Needed: 2,000 backs a year for a shallow bedside drawer. The back closes the box and takes the force when the drawer hits its stop.

Datum: top face of the drawer bottom, on the drawer's centre line.

- The back stands on the bottom, between two sides whose inner faces are 344.5 mm apart. Each side has an upright housing 12.2 mm wide and 4.5 deep.
- The sides' rims are at 58.75 mm. Tape under the board above is at 59.5 mm.
- Contents up to 50 mm high must be held in.
- From below, 3 mm wood screws enter 16 mm: two at 80 mm either side of centre for the bottom, and two at 20 mm for the stop block.
- The stop passes on 150 N, level.
- Humidity swings between 30 and 75 %, and the drawer must never stick.

Four screws come up into the lower edge, so the back is solid beech, which holds them better than the edge of a thin plywood. It is 12 mm thick to fill the housings with 0.2 mm of play, and 353.5 mm long to reach their floors.

Beech this high may swell by about 1.8 mm over the year, if it is flat-sawn: it takes up some 8 % of moisture between 30 and 75 % humidity, and grows 0.4 % for each. Flush with the rim, it would have only 0.75 mm below the tape and could jam the drawer. So it is 55.75 mm high: 3 mm under the rim, 3.75 under the tape, and still above the 50 mm contents.

The pilots are 2 mm across and 17 deep, 1 mm deeper than the screws go. The two stop screws take 75 N each, about 1.6 MPa on the wood beside them. The piece is a sawn strip with four holes.

The model, in CadQuery:

```python
"""Drawer back."""

import cadquery as cq

WIDTH = 430
BOARD = 15  # veneered plywood, calibrated to 0.2, and the beech rails
THIN = 4  # plywood of back and drawer bottom
LEG_T = 18
DECK_Z = 406
RAIL_Z = 321
GLIDE_T = 0.25
GAP = 1
SIDE_PLAY = 0.75  # beside the drawer sides
WALL_T = 9
REAR_T = 12
REAR_DROP = 3  # the beech back ends so far under the rim, and has room to swell
HOUSING = 4.5
BOTTOM_UP = 6
BOTTOM_SCREW_PITCH = 160
BLOCK_SCREW_PITCH = 40
PILOT = 2
PILOT_DEPTH = 17
INSIDE = WIDTH - 2 * (LEG_T + BOARD)
TRACK_Z = RAIL_Z + BOARD
DRAWER_Z, DRAWER_W = TRACK_Z + GLIDE_T, INSIDE - 2 * SIDE_PLAY
RIM_Z = DECK_Z - GAP  # the drawer's front and sides are flush here
REAR_Z = DRAWER_Z + BOTTOM_UP + THIN
REAR_H = RIM_Z - REAR_DROP - REAR_Z
REAR_L = DRAWER_W - 2 * (WALL_T - HOUSING)
BOTTOM_SCREWS = (-BOTTOM_SCREW_PITCH / 2, BOTTOM_SCREW_PITCH / 2)
BLOCK_SCREWS = (-BLOCK_SCREW_PITCH / 2, BLOCK_SCREW_PITCH / 2)

rear = (
    cq.Workplane("XY")
    .box(REAR_T, REAR_L, REAR_H, centered=(True, True, False))
    .faces("<Z")
    .workplane(origin=(0, 0, 0))
    .pushPoints([(0, y) for y in BOTTOM_SCREWS + BLOCK_SCREWS])
    .hole(PILOT, PILOT_DEPTH)
)

result = rear
```
